- Carries a coiled pressure hose on the side of a washer, and two small wire brackets for its gun.
- Datum: the axis of a level 30 mm frame tube, 668 mm above the ground. Two level 8.5 mm holes cross the tube, 64 mm apart; M8 nuts go on its inner side and a collar bears on its outer side.
- The hose coil is about 350 mm in mean diameter and 53 mm thick.
- The gun's 40 mm grip lies along the tube above the coil, its axis 57 mm outboard of the datum and 28 mm below it.
- Hose and gun weigh up to 3 kg each; van journeys give 3 g.
- It may reach 250 mm outboard.
- Wet, and rubbed by the hose. 3,000 a year.

A single bent rod can be both legs, the shelf and the upturned end. I use 8 mm S355 rod, zinc plated because the hose would rub through paint.

Each leg leaves the tube, drops 144 mm so that the coil hangs below the gun's grip, runs 119 mm outward and turns up 76 mm to keep the hose on. The two legs join across the top of the upturn, so no rod end faces the user. All bends have an 8 mm inside radius, one rod diameter.

At 3 g, hose and gun each pull 88 N, 93 and 42 mm from the tube's side. That is 11.9 N m, or 6 N m a leg and about 118 MPa. This section is plain rod: the M8 thread covers only the last 16 mm, inside the tube and beyond, so it doesn't weaken the leg where it bends.

CAD program (CadQuery, mm):

```python
"""Hose hook. z is height above the ground and -y points outboard; the frame tube's axis runs along x at y = -240, z = 668."""

import cadquery as cq

TUBE = 30
TOP_Y = 240
TOP_Z = 668
WIRE, WIRE_BEND, HOOK_X, HOOK_Y, HOOK_Z = 8, 12, (358, 422), (-273, -392), (524, 600)

HOOK_LEG = [(-TOP_Y + TUBE / 2 + 11, TOP_Z), (HOOK_Y[0], TOP_Z), (HOOK_Y[0], HOOK_Z[0]), (HOOK_Y[1], HOOK_Z[0]), (HOOK_Y[1], HOOK_Z[1])]
HOOK_PATH = [(HOOK_X[0], *p) for p in HOOK_LEG] + [(HOOK_X[1], *p) for p in HOOK_LEG[::-1]]

path = cq.Wire.makePolygon([cq.Vector(*p) for p in HOOK_PATH]).fillet(WIRE_BEND)

result = cq.Workplane("XZ", origin=HOOK_PATH[0]).circle(WIRE / 2).sweep(path)
```
